Guests sleep near where this robot cleans, and its 250 W suction blower blows out damp air. A chamber on the chassis should calm the exhaust and send it down through the floor plate.

Datum: midpoint between the two fixing screws, on the chassis; x toward the blower, z up, in mm.

- Fixing: M4 threads in the chassis at y ±50.
- Exhaust stub: 30 mm outside, 26 mm bore, horizontal along x, axis at y 0, z 29. It ends at x 39 and is already in place when the chamber is fitted from above.
- Outlets in the chassis: four slots, 6 × 56 mm, long way along y, centred at x −30, −18, −6 and 6.
- A shelf lies above, at z 126.
- Quantity: 1,500 a year.

The chassis can serve as the floor, so the chamber is a box open at the bottom. That shape draws straight off a core, and injection moulding makes it in one shot. PP doesn't mind the damp.

The box is 92 × 84 × 90 mm with 2.5 mm walls and 1 degree of draft. It gives the air roughly 0.6 L in which to slow down before it turns down into the slots. These have about 1,300 mm² together against 530 mm² in the stub, so they hardly throttle the blower.

A notch in the end wall runs down to the open edge, so the box drops over the stub. It is 36 mm wide at the foot, narrows upward and clears the stub by about 1 mm at the sides and top.

Below the stub, though, the notch leaves a hole 14 mm high. Some 700 mm² would stay open in all, so with 1,300 mm² in the slots about a third of the damp air would escape inside the robot, and noise with it. A seal therefore closes the notch: a 10 mm plate of closed-cell EPDM foam, 50 mm wide and 54 mm high, with a 28 mm hole centred 30 mm above its foot. It goes on the stub first, and is pushed up against the outside of the end wall once the box is screwed down. Its hole is 2 mm tighter than the stub and grips it, its foot is squeezed by 1 mm on the chassis, and it laps the wall round the notch by 7 mm or more.

A tapered rib, 40 mm wide, hangs from the roof to 38 mm above the chassis. It reaches only the top of the air stream, so what it does for the noise is to be tested. Two ears take the screws.

CAD program (CadQuery, mm):

```python
"""Silencer."""

import cadquery as cq

SILENCER_EAR = 50

outline = cq.Sketch().rect(92, 84).vertices().fillet(10)
inside = cq.Sketch().rect(92 - 2 * 2.5, 84 - 2 * 2.5).vertices().fillet(10 - 2.5)

body = cq.Workplane("XY").placeSketch(outline).extrude(90, taper=1)
flange = cq.Workplane("XY").slot2D(2 * SILENCER_EAR + 14, 14, 90).extrude(2.5)
cavity = cq.Workplane("XY").placeSketch(inside).extrude(87.5, taper=1)

# drops over the stub; a foam seal outside closes the rest
opening = (
    cq.Workplane("YZ")
    .workplane(offset=40)
    .polyline([(-18, -1), (18, -1), (15, 45), (-15, 45)])
    .close()
    .extrude(10)
    .edges("|X")
    .edges(">Z")
    .fillet(14)
)

baffle = (
    cq.Workplane("XY", origin=(18, 0, 38))
    .rect(0.9, 36)
    .workplane(offset=50)
    .rect(2.7, 40)
    .loft(ruled=True)
)

screws = (
    cq.Workplane("XY")
    .pushPoints([(0, -SILENCER_EAR), (0, SILENCER_EAR)])
    .circle(4.5 / 2)
    .extrude(2.5)
)

result = body.union(flange).cut(cavity).cut(opening).union(baffle).cut(screws)
```
